Design the shaft end that brings torque into a slide's lead screw. All depths run inward from the end block's outer face.

- Outside the block, a handwheel or coupling bored 8 H7 slips on, with a 2 × 2 × 12 mm key to DIN 6885. It may use 25 mm of shaft.
- A double-row bearing, 10 mm bore and 12 mm wide, sits from 16 to 28 mm. Its inner ring may be touched up to 12.5 mm across.
- An M10 × 1 lock nut fills the space from 1 to 16 mm.
- The lead screw is rolled Tr 14 × 3 bar, right hand, core 10.5 mm, sawn off at 32 mm.
- The block's passage is 23 mm wide, and the carriage arrives at 50 mm.

Input torque is 3 Nm either way, and thrust reaches 2,650 N either way. 1,500 a year.

The bar's core is barely wider than the bearing's bore, so it cannot offer a shoulder. This pin supplies one and takes the bar in a threaded sleeve, 18 mm across and 17 mm deep. The bar bottoms on its floor and is bonded. The sleeve ends at 49 mm, 1 mm short of the carriage.

It is turned from C45, and both journals are ground in one holding so that hub and bearing run true together. The bearing journal is 10.005 mm, for k5, with a 15° lead-in and an undercut that lets the ring lie flat on its 12.5 mm land. The lock nut's thread crests are 9.94 mm, so the bearing slides over them freely.

The drive journal is 7.99 mm with a keyway 1.2 mm deep. About 6.8 mm of round section remains there, and 3 Nm makes 49 N/mm², which C45 carries easily.

The part in build123d (millimetres):

```python
"""Drive pin."""

import math
from build123d import *

LEAD_IN = 0.5  # chamfer on bores and shaft ends
EDGE_BREAK = 0.3  # on machined edges that a hand meets
BEARING_BORE = 10
FIXED_WIDTH = 12
BEARING_RECESS = 16  # from the end block's outer face to the bearing
INNER_LAND_D = 12.5
THREAD_ALLOWANCE = 0.06  # crests of the fine threads lie this much under size, in class 6g
SCREW_D, LEAD, FLANK_ANGLE = 14, 3, 30
PITCH_D = SCREW_D - LEAD / 2
CREST_CLEARANCE = 0.25
NUT_BORE = SCREW_D - LEAD
NUT_ROOT = SCREW_D + 2 * CREST_CLEARANCE
BACKLASH = 0.1
SLEEVE_D, SLEEVE_FLOOR = 18, 4
DRIVE_SLEEVE = 17
RUN_OUT_D, RUN_OUT = NUT_ROOT + 0.1, 1.5 * LEAD  # at the bore's floor
BEARING_JOURNAL_D = BEARING_BORE + 0.005  # ground to k5
JOURNAL_LEAD_D, JOURNAL_LEAD = 9.6, 0.75  # 15 degree lead-in for the bearing
UNDERCUT_D, UNDERCUT = 9.6, 0.7  # lets the wheel run out and the bearing lie flat
LOCK_CREST = BEARING_BORE - THREAD_ALLOWANCE
RELIEF_D, RELIEF_WIDTH = 8.4, 2
RELIEF_END = BEARING_RECESS + 0.5  # under the bearing
THREAD_END = RELIEF_END - RELIEF_WIDTH
PIN_END = 1
HUB_BORE, JOURNAL_LENGTH = 8, 26  # for a handwheel or coupling bored 8 H7
JOURNAL_D = HUB_BORE - 0.01  # ground to h7
JOURNAL_END = PIN_END - JOURNAL_LENGTH
KEY_WIDTH, KEY_LENGTH, KEYWAY_DEPTH = 2, 12, 1.2  # DIN 6885 A
KEYWAY_WIDTH, KEYWAY_LENGTH = KEY_WIDTH - 0.02, KEY_LENGTH + 0.2  # P9
KEY_AT = JOURNAL_END + 3 + KEY_LENGTH / 2
NUT_CHAMFER = 2
KEYWAY_FLOOR = Plane(origin=(0, KEYWAY_DEPTH - HUB_BORE / 2, KEY_AT), x_dir=(0, 0, 1), z_dir=(0, -1, 0))  # on the drive pin


def turned(profile):
    """A solid of revolution about z through (diameter, z) points."""
    with BuildPart(mode=Mode.PRIVATE) as part:
        with BuildSketch(Plane.XZ):
            with BuildLine():
                Polyline([(d / 2, z) for d, z in profile], close=True)
            make_face()
        revolve(axis=Axis.Z)
    return part.part


def groove_width(d, outside=True):
    """Width of the trapezoidal groove at diameter d; the backlash comes off the screw."""
    flare = (d - PITCH_D) * math.tan(math.radians(FLANK_ANGLE / 2))
    return LEAD / 2 + BACKLASH + flare if outside else LEAD / 2 - flare


def thread_turn(root, mouth):
    """One turn of the groove, starting on +x at z = 0."""
    a, b = (groove_width(d, mouth > root) / 2 for d in (root, mouth))
    with BuildPart(mode=Mode.PRIVATE) as turn:
        with BuildLine() as path:
            Helix(LEAD, LEAD, PITCH_D / 2)
        with BuildSketch(Plane.XZ):
            with BuildLine():
                Polyline((root / 2, -a), (mouth / 2, -b), (mouth / 2, b), (root / 2, a), close=True)
            make_face()
        sweep(path=path.line, is_frenet=True)
    return turn.part


def pin_levels(bearing_width, sleeve):
    """Depths of an end pin's shoulder, and of its sleeve's floor and mouth."""
    shoulder = BEARING_RECESS + bearing_width
    return shoulder, shoulder + SLEEVE_FLOOR, shoulder + SLEEVE_FLOOR + sleeve


def end_pin(bearing_width, sleeve):
    """Lock nut thread, bearing journal and threaded sleeve; z is the depth in the end block."""
    shoulder, floor, mouth = pin_levels(bearing_width, sleeve)
    outside = [(0, PIN_END), (HUB_BORE, PIN_END), (LOCK_CREST, PIN_END + (LOCK_CREST - HUB_BORE) / 2), (LOCK_CREST, THREAD_END),
               (RELIEF_D, THREAD_END), (RELIEF_D, RELIEF_END), (JOURNAL_LEAD_D, RELIEF_END), (BEARING_JOURNAL_D, RELIEF_END + JOURNAL_LEAD),
               (BEARING_JOURNAL_D, shoulder - UNDERCUT), (UNDERCUT_D, shoulder - UNDERCUT), (UNDERCUT_D, shoulder), (INNER_LAND_D, shoulder),
               (SLEEVE_D, shoulder + (SLEEVE_D - INNER_LAND_D) / 2), (SLEEVE_D, mouth - EDGE_BREAK), (SLEEVE_D - 2 * EDGE_BREAK, mouth)]
    inside = [(NUT_BORE + 2 * NUT_CHAMFER, mouth), (NUT_BORE, mouth - NUT_CHAMFER), (NUT_BORE, floor + RUN_OUT), (RUN_OUT_D, floor + RUN_OUT), (RUN_OUT_D, floor), (0, floor)]
    blank = turned(outside + inside)
    turn = thread_turn(NUT_ROOT, NUT_BORE - 1)
    with BuildPart() as pin:
        add(blank)
        with Locations(*[(0, 0, k * LEAD) for k in range(math.ceil((floor + 1) / LEAD), math.ceil(mouth / LEAD) + 1)]):
            add(turn, mode=Mode.SUBTRACT)
    return pin.part


blank = end_pin(FIXED_WIDTH, DRIVE_SLEEVE)
journal = turned([(0, JOURNAL_END), (JOURNAL_D - 2 * LEAD_IN, JOURNAL_END), (JOURNAL_D, JOURNAL_END + LEAD_IN), (JOURNAL_D, PIN_END), (0, PIN_END)])
with BuildPart() as pin:
    add(blank)
    add(journal)
    with BuildSketch(KEYWAY_FLOOR):
        SlotOverall(KEYWAY_LENGTH, KEYWAY_WIDTH)
    extrude(amount=KEYWAY_DEPTH, mode=Mode.SUBTRACT)

result = pin.part
```
